A spring divider is twirled by a small grip at its top. Please design that grip; the volume is 8,000 a year.

It fixes to the crown of a curved spring strip, 1.3 mm thick and 26 mm in outside diameter. The crown has an elliptical slot, 4.4 mm along the strip and 1.6 mm across. Take the strip's outer face at the slot as datum. Outward, there is 40 mm of room along the tool's axis. Inward, the ends of the legs come within 13 mm.

The user presses down with up to 20 N while rolling the grip between thumb and finger, often with oily hands. It must neither turn in the strip nor work loose. The strip is already hardened when the two are joined, so it can't be welded or bent.

Because the strip is hard and must not be heated, the grip is riveted cold. It is soft C10C steel, turned and knurled from bar, with a tenon that can be upset by peening.

The tenon is milled oval, 4.2 × 1.5 mm, for the 4.4 × 1.6 mm slot, and this shape stops it turning. Its end is peened into a head 4.5 mm across and 0.8 mm high that follows the inside curve of the strip. The head overlaps the narrow slot by 1.45 mm on each side. Downward load goes through the square shoulder, not the rivet.

The grip is 5.2 mm in diameter, thin enough to roll quickly, and 18.5 mm long. A diamond knurl 0.15 mm deep gives hold with oily fingers. It stops at least 1 mm short of each end, and the top edge is chamfered 0.6 mm. The finish is black oxide.

CAD program (FreeCAD, mm):

```python
"""Handle. Knurled peg; its shoulder is at z = 0, and its oval tenon is peened over inside the bow."""

from math import pi, radians, tan
import FreeCAD as App
import Part
from FreeCAD import Vector

BOW_D, BOW_T = 26, 1.3
SLOT_L, SLOT_W = 4.4, 1.6  # in the crown: an ellipse along the strip, which raises the stress least
HANDLE_D, HANDLE_L = 5.2, 18.5
HANDLE_LAND = 1  # plain, at each end of the knurl
TENON_W, TENON_T = SLOT_L - 0.2, SLOT_W - 0.1  # oval, which keys it in the slot
TENON_L = 3.7  # before peening
PEEN_D, PEEN_H = 4.5, 0.8  # its rivet head, inside the bow
EDGE = 0.3  # chamfer of turned rims
KNURL_PITCH, KNURL_ANGLE, KNURL_DEPTH = 0.8, 30, 0.15  # DIN 82 RGV 0.8 diamond knurl
KNURL_FILL = 0.9  # of the pitch, which each hollow takes


def knurl(d, start, end):
    """The hollows of a diamond knurl on the diameter d, in staggered rows along z."""
    count, step = round(pi * d / KNURL_PITCH), KNURL_PITCH / 2 / tan(radians(KNURL_ANGLE))
    rows = int((end - start) / step) - 1
    scale = 1.05  # about the tip, which lifts the base of each hollow clear of the surface
    wide, long = scale * KNURL_FILL * KNURL_PITCH / 2, scale * KNURL_FILL * step
    tip = Vector(d / 2 - KNURL_DEPTH, 0, 0)
    base = tip.x + scale * KNURL_DEPTH
    diamond = [Vector(base, y, z) for y, z in ((wide, 0), (0, long), (-wide, 0), (0, -long))]
    outlines = [diamond] + [[diamond[i], diamond[i - 1], tip] for i in range(4)]
    faces = [Part.Face(Part.makePolygon(points + points[:1])) for points in outlines]
    hollow = Part.Solid(Part.Shell(faces))
    hollows = []
    for row in range(rows):
        z = (start + end) / 2 + (row - (rows - 1) / 2) * step
        for k in range(count):
            copy = hollow.copy()
            copy.Placement = App.Placement(
                Vector(0, 0, z), App.Rotation(Vector(0, 0, 1), (k + row / 2) * 360 / count)
            )
            hollows.append(copy)
    return Part.Compound(hollows)


peened = True

# The outline starts on a flat side, which keeps the seam away from the tips
oval = Part.Ellipse(Vector(0, TENON_W / 2, 0), Vector(-TENON_T / 2, 0, 0), Vector(0, 0, 0))
outline = Part.Wire(oval.toShape(pi / 2, 5 * pi / 2))
handle = Part.Face(outline).extrude(Vector(0, 0, -(BOW_T + PEEN_H if peened else TENON_L)))
if peened:
    bow_inside = Part.makeCylinder(
        BOW_D / 2 - BOW_T, 2 * PEEN_D, Vector(PEEN_D, 0, -BOW_D / 2), Vector(-1, 0, 0)
    )
    head = Part.makeCylinder(PEEN_D / 2, BOW_T + PEEN_H, Vector(0, 0, -(BOW_T + PEEN_H)))
    rim = min(head.Edges, key=lambda edge: edge.CenterOfMass.z)
    head = head.makeFillet(EDGE, [rim]).common(bow_inside)
    handle = head.fuse(handle)

shank = Part.makeCylinder(HANDLE_D / 2, HANDLE_L)
rim = max(shank.Edges, key=lambda edge: edge.CenterOfMass.z)
shank = shank.makeChamfer(2 * EDGE, [rim])
handle = handle.fuse(shank).removeSplitter()
handle = handle.cut(knurl(HANDLE_D, HANDLE_LAND, HANDLE_L - HANDLE_LAND))

result = handle
Part.show(result)
```
